At the end of a sweeper's arm hangs a brush motor. A guard must go round it and carry a rubber contact edge that stops the vehicle when it touches someone.

Datum: the motor's axis, distances along the arm.
- The arm is 30 mm square steel tube and ends 67 mm before the axis. The guard starts from its two sides, and its plane rises 14° outward.
- The motor's cover is 83 mm in radius. On the arm's side it bulges to 126 mm from the axis.
- The contact edge is bought. It clips round a 16 mm tube and is glued on; it follows bends but not kinks.
- Loads: 400 N pushing straight in at the tip, or 300 N pressing down there.
- 200 a year, outdoors.

The contact edge asks for 16 mm tube, so the guard is one length of it, bent flat into a loop whose two ends butt against the arm's sides. The wall is 1.5 mm S235, which welds to the arm.

All bends have a 158 mm centreline radius, about ten times the diameter. The tube does not flatten, one former does every bend, and the rubber lies smoothly. Short straights join the bends, 80 mm of them across the tip.

Rooted 160 mm before the motor's axis, the loop clears the cover's bulge by 26 mm and the round part by more than 50.

Pushed in at the tip it works like a ring: 0.32 × 400 N × 178 mm = 23 N·m on 227 mm³, or 100 MPa. Pressed down, each root twists with 150 N × 316 mm = 47 N·m, or 104 MPa in shear. As both halves hold the tip level, each root also bends, with about 150 N × 125 mm = 19 N·m, or 83 MPa. Together that equals √(83² + 3 × 104²) = 198 MPa in tension, against a yield of 235.

CAD program (FreeCAD, mm):

```python
"""Guard hoop, drawn flat, without its 14° rise.

The origin is the arm's middle at the guard's root, 160 mm before the motor's axis; x points outward.
"""

import FreeCAD as App
import Part
from FreeCAD import Vector

HOOP_R = 158
HOOP_D = 16
HOOP_WALL = 1.5
HOOP_LEG = 25
ARM_TUBE = 30

start, leg = ARM_TUBE / 2, ARM_TUBE / 2 + HOOP_LEG
path = Part.Wire([
    Part.LineSegment(Vector(0, start, 0), Vector(0, leg, 0)).toShape(),
    Part.Arc(Vector(0, leg, 0), Vector(HOOP_R, leg + HOOP_R, 0), Vector(2 * HOOP_R, leg, 0)).toShape(),
    Part.LineSegment(Vector(2 * HOOP_R, leg, 0), Vector(2 * HOOP_R, -leg, 0)).toShape(),
    Part.Arc(Vector(2 * HOOP_R, -leg, 0), Vector(HOOP_R, -leg - HOOP_R, 0), Vector(0, -leg, 0)).toShape(),
    Part.LineSegment(Vector(0, -leg, 0), Vector(0, -start, 0)).toShape(),
])


def sweep_circle(radius):
    """Solid round bar of the given radius along the hoop's path."""
    circle = Part.makeCircle(radius, Vector(0, start, 0), Vector(0, -1, 0))
    return path.makePipeShell([Part.Wire(circle)], True, False)


hoop = sweep_circle(HOOP_D / 2).cut(sweep_circle(HOOP_D / 2 - HOOP_WALL))

result = hoop
Part.show(result)
```
